A gantry over a waste bay stands on six short steel stools. This part is the foot of one stool and passes its load into a concrete floor.

Measured from the stool's axis:
- The stool is a welded H-section, 300 x 300 mm, centred on the part and welded to its top. The flanges' outer faces lie at x = ±150 mm.
- Four M24 floor anchors stand at x = ±240 mm, y = ±190 mm.
- The column brings down 150 kN at worst.
- People walk past it and handle it during erection.
- Twelve are needed a year.

The foot must spread 150 kN and reach four anchors that stand outside the stool. A flat plate does both. It is laser cut from S355, which welds readily to the stool and needs no tooling for twelve a year.

- **Outline, 600 x 500 mm:** leaves 60 mm from every anchor's centre to the edge.
- **Thickness, 20 mm:** the floor presses back with 150,000 / (600 x 500) = 0.5 MPa. The plate overhangs the flange by 150 mm, so it bends with 0.5 x 150² / 2 = 5,625 N mm per mm of width. Over 20² / 6 that is 84 MPa, well below yield.
- **Holes, 26 mm:** give the M24 anchors 2 mm of play for setting out.
- **Edges:** the corners have 10 mm radii and the outline a 0.5 mm break, as hands and boots meet them.

CAD program (FreeCAD, mm):

```python
"""Base plate."""

import FreeCAD as App
import Part
from FreeCAD import Vector


def grid(xs, ys):
    return [(x, y) for x in xs for y in ys]


def pair(half, middle=0):
    return (middle - half, middle + half)


PLATE_BREAK = 0.5
SPLICE_T = 20
BASE_PLATE, ANCHORS = (600, 500), grid(pair(240), pair(190))

length, width = BASE_PLATE
blank = Part.makeBox(length, width, SPLICE_T, Vector(-length / 2, -width / 2, -SPLICE_T / 2))
blank = blank.makeFillet(10, [e for e in blank.Edges if e.BoundBox.ZLength > SPLICE_T / 2])
holes = [Part.makeCylinder(26 / 2, SPLICE_T + 2, Vector(x, y, -SPLICE_T / 2 - 1)) for x, y in ANCHORS]
blank = blank.cut(holes)

faces = [f for f in blank.Faces if abs(f.CenterOfMass.z) > SPLICE_T / 2 - 0.01]
part = blank.makeChamfer(PLATE_BREAK, [edge for face in faces for edge in face.OuterWire.Edges])

result = part
Part.show(result)
```
